Two of these side links push the tilting head of a glass lifter. They sit either side of the centre plane and work as a pair.

- Knee end: a 20 mm pin in a wrapped bush, 23 mm outside and 10 mm long.
- Head end: a turned tube, 40 mm outside, crosses from link to link and holds the bushes of the head's pin.
- The two axes are parallel and 141.2 mm apart.
- Sideways room at the knee: from a cylinder eye 40.5 mm off centre to a rocker at 55.5 mm. Shims fill what you leave.
- In the same plane lies a fixed plate. With the cylinder fully in, its lower edge comes within 28 mm of the knee's axis and 50 mm of the head end's. Its eye, of 34 mm radius, stays further off: between your axes, the line passes the eye's centre at about 100 mm at the closest.

Each link carries 12 kN at rated load and 25 kN if the cylinder stalls. Slow swinging, outdoors. 300 a year.

Loads run straight from hole to hole, so the link is a flat, straight-sided plate with round ends. S355 is laser-cut and welded to the cross tube; the bush's seat is reamed after that.

The thickness of 10 mm matches the bush and leaves room for shims at the knee. At stall the bush sees 25,000 / (20 × 10) = 125 MPa, high but acceptable at this slow swing, and 60 MPa at rated load.

The knee end has a radius of 22 mm round a 23 mm hole. That leaves 21 × 10 mm of steel, or 120 MPa at stall. The head end needs a 40.3 mm hole for the tube, so its radius grows to 28 mm; 15.7 × 10 mm remains, or 160 MPa. There is room for that: 50 - 28 leaves 22 mm to the fixed plate. The knee end is the tight one: 28 - 22 leaves 6 mm, so its radius should not grow.

The model, in build123d:

```python
"""Coupler, lying flat with the knee's axis at the origin. In the product its faces stand 42 and 52 mm off the centre plane."""

from math import acos, atan2, cos, degrees, dist, radians, sin
from build123d import *

PIVOT = (827, 1140)
BOOM_DIP = 3.5
TILT_PIN = (1338, -50)
KNEE = (1360, -160)
COUPLER_T = 10
PIN = 20
BUSH_WALLS = 3
SMALL_BOSS_HOLE = 40.3
COUPLER_PIN = (140, -45)


def polar(radius, angle, about=(0, 0)):
    return about[0] + radius * cos(radians(angle)), about[1] + radius * sin(radians(angle))


def joined(arcs):
    """A face from its corners' edges in order: (start, middle, end), with no middle at a sharp corner."""
    edges = []
    for (a, middle, b), after in zip(arcs, arcs[1:] + arcs[:1]):
        if middle is not None:
            edges.append(Edge.make_three_point_arc(a, middle, b))
        if (after[0] - b).length > 1e-6:
            edges.append(Edge.make_line(b, after[0]))
    face = Face(Wire(edges))
    return face if face.normal_at().Z > 0 else -face


def belted(*circles):
    """The outline of a belt laid anticlockwise round circles (x, y, radius); a negative radius bends it inward."""
    ways = [atan2(b[1] - a[1], b[0] - a[0]) - acos((a[2] - b[2]) / dist(a[:2], b[:2])) for a, b in zip(circles, circles[1:] + circles[:1])]
    arcs = []
    for k, (x, y, radius) in enumerate(circles):
        first, last = degrees(ways[k - 1]), degrees(ways[k])
        turn = (last - first) % 360 if radius > 0 else -((first - last) % 360)
        a, middle, b = (Vector(*polar(radius, first + turn * share, (x, y))) for share in (0, 0.5, 1))
        arcs.append((a, middle if radius else None, b))
    return joined(arcs)


def at(origin, z=(0, 0, 1), x=None):
    """The place whose z points the given way."""
    return Plane(origin, z_dir=z, x_dir=x or ((1, 0, 0) if abs(Vector(z).normalized().X) < 0.9 else (0, 1, 0))).location


def holes(diameter, *places):
    """Holes right through, along z or along the z of each place."""
    with Locations(*places):
        Cylinder(diameter / 2, 3000, mode=Mode.SUBTRACT)


BOOM = at((PIVOT[0], 0, PIVOT[1]), (0, 1, 0), (-cos(radians(BOOM_DIP)), 0, -sin(radians(BOOM_DIP))))
HEAD = at((BOOM * Pos(*TILT_PIN)).position, (0, 1, 0), (-1, 0, 0))
COUPLER_END = tuple((BOOM.inverse() * HEAD * Pos(*COUPLER_PIN)).position)[:2]


def make_coupler():
    length = dist(KNEE, COUPLER_END)
    with BuildPart() as coupler:
        extrude(belted((0, 0, 22), (length, 0, 28)), COUPLER_T)
        holes(PIN + BUSH_WALLS, (0, 0))
        holes(SMALL_BOSS_HOLE, (length, 0))
    return coupler.part


result = make_coupler() if callable(make_coupler) else make_coupler
```
